Wire wound on a motor's iron core needs an insulator at each end of the core. The same part should serve both ends. Datum: the core's end face, on its axis.

- Core: twelve teeth 4 mm wide, from a 32 mm bore out to the yoke, whose inner flats lie 24 mm from the axis. At the bore each tooth widens to a shoe, its back 17.1 mm from the axis, with 2 mm between neighbouring shoes. Holes of 1.5 mm on radius 25.2 mm, in line with every tooth.
- Coils: 42 turns of 0.5 mm wire a tooth, pulled tight; they must not slip into the bore, where the rotor turns.
- Rear end: 24 pins of 0.8 mm, with a knurl 0.1 mm over the shank, on radius 25.2 mm at 7.5° each side of every tooth's centre, hold the wire ends. A flat circuit board rests 5.3 mm from the core.
- Room: housing bore 53 mm; 6 mm in height at the front end.
- Windings of class F (155 °C), later potted in resin.
- 60,000 a year.

Twelve arms on one ring cover all the tooth ends at once, so the cap is a single moulding. PBT-GF30 V0 insulates and stays stiff under tight wire; its long-term life at 155 °C is still to be tested.

Each arm has a floor 1.5 mm thick with its edges rounded to 0.6 mm, so the wire does not bend over a sharp corner. At the bore a lip 4 mm high and 6.4 mm wide keeps the turns out of the rotor's way.

The ring wall is 52.4 mm across and also 4 mm high. Its top takes the 24 pins in holes 3 mm deep, 0.006 mm under the pin's diameter. A moulded hole varies by more than that, so it is the knurl that holds the pin. Six posts rise to 5.3 mm to carry the board, leaving space between them to wrap wire ends round the pins.

Three tapered pegs, 2 mm long, locate the cap in the core's holes. A small flat on the rim keeps the gate mark clear of the housing.

The part in build123d (millimetres):

```python
"""Stator cap. Insulator on each end of the stack: a ring wall on the yoke with an arm over each tooth, posts for the board, holes for the coil pins, three pegs."""

import math
from build123d import *

DRAFT_OUT = 2
DRAFT_MOULD = 1
TEETH = 12
TOOTH_W = 4
SHOE_BACK = 17.1
YOKE_AT = 24
PEG_HOLE, PEG_AT = 1.5, 25.2
CAP_FLOOR, CAP_FLOOR_R, CAP_LIP_T, CAP_LIP_W, CAP_WALL_H, CAP_D = 1.5, 0.6, 1.05, 6.4, 4, 52.4
CAP_POSTS, CAP_POST_W, CAP_POST_H, CAP_PEGS, CAP_PEG_L = 6, 2.4, 5.3, 3, 2
CAP_FLAT_AT = 25.9  # a flat on the ring keeps the gate's vestige off the housing
PIN_D = 0.8
PIN_GRIP = 0.006
PIN_DEPTH = 3
PIN_R = 25.2
PIN_ANGLE = 7.5
SLOT_PITCH = 360 / TEETH
UP = (Align.CENTER, Align.CENTER, Align.MIN)
DOWN = (Align.CENTER, Align.CENTER, Align.MAX)


def slope(angle):
    return math.tan(math.radians(angle))


def level(z):
    return Plane.XY.offset(z)


def cap_arm():
    """What covers the end of one tooth, along +x: a floor with round edges for the wire, and the lip that keeps it out of the bore."""
    lip = SHOE_BACK - CAP_LIP_T / 2
    with BuildPart() as arm:
        with BuildSketch():
            with Locations((lip, 0)):
                Rectangle(CAP_LIP_T, CAP_LIP_W)
        extrude(amount=CAP_WALL_H, taper=DRAFT_MOULD)
        with BuildSketch(Plane.YZ.offset(lip)) as floor:
            Trapezoid(TOOTH_W, CAP_FLOOR, 90 - DRAFT_OUT, align=(Align.CENTER, Align.MIN))
            fillet(floor.vertices().group_by(Axis.Y)[-1], CAP_FLOOR_R)
        extrude(amount=PEG_AT - lip)
    return arm.part


lean = CAP_POST_H * slope(DRAFT_MOULD)
with BuildPart() as part:
    Cone(CAP_D / 2, CAP_D / 2 - lean, CAP_POST_H, align=UP)
    with BuildSketch():
        RegularPolygon(YOKE_AT, TEETH, major_radius=False, rotation=SLOT_PITCH / 2)
    extrude(amount=CAP_POST_H, taper=-DRAFT_MOULD, mode=Mode.SUBTRACT)
    split(bisect_by=Plane((0, CAP_FLAT_AT, 0), z_dir=(0, 1, slope(DRAFT_MOULD))), keep=Keep.BOTTOM)
    # Between the posts the wall is lower, and the coil ends are wrapped round their pins there
    with BuildSketch(level(CAP_WALL_H)):
        Circle(CAP_D)
        with PolarLocations(0, CAP_POSTS // 2):
            Rectangle(2 * CAP_D, CAP_POST_W, mode=Mode.SUBTRACT)
    extrude(amount=CAP_POST_H - CAP_WALL_H, taper=-DRAFT_MOULD, mode=Mode.SUBTRACT)
    with PolarLocations(0, TEETH):
        add(cap_arm())
    with PolarLocations(PEG_AT, CAP_PEGS):
        Cone(PEG_HOLE / 2 - 0.15, PEG_HOLE / 2 - 0.05, CAP_PEG_L, align=DOWN)
    with Locations((0, 0, CAP_WALL_H)):
        with PolarLocations(PIN_R, 2 * TEETH, PIN_ANGLE):
            Cylinder((PIN_D - PIN_GRIP) / 2, PIN_DEPTH, align=DOWN, mode=Mode.SUBTRACT)

result = part.part
```
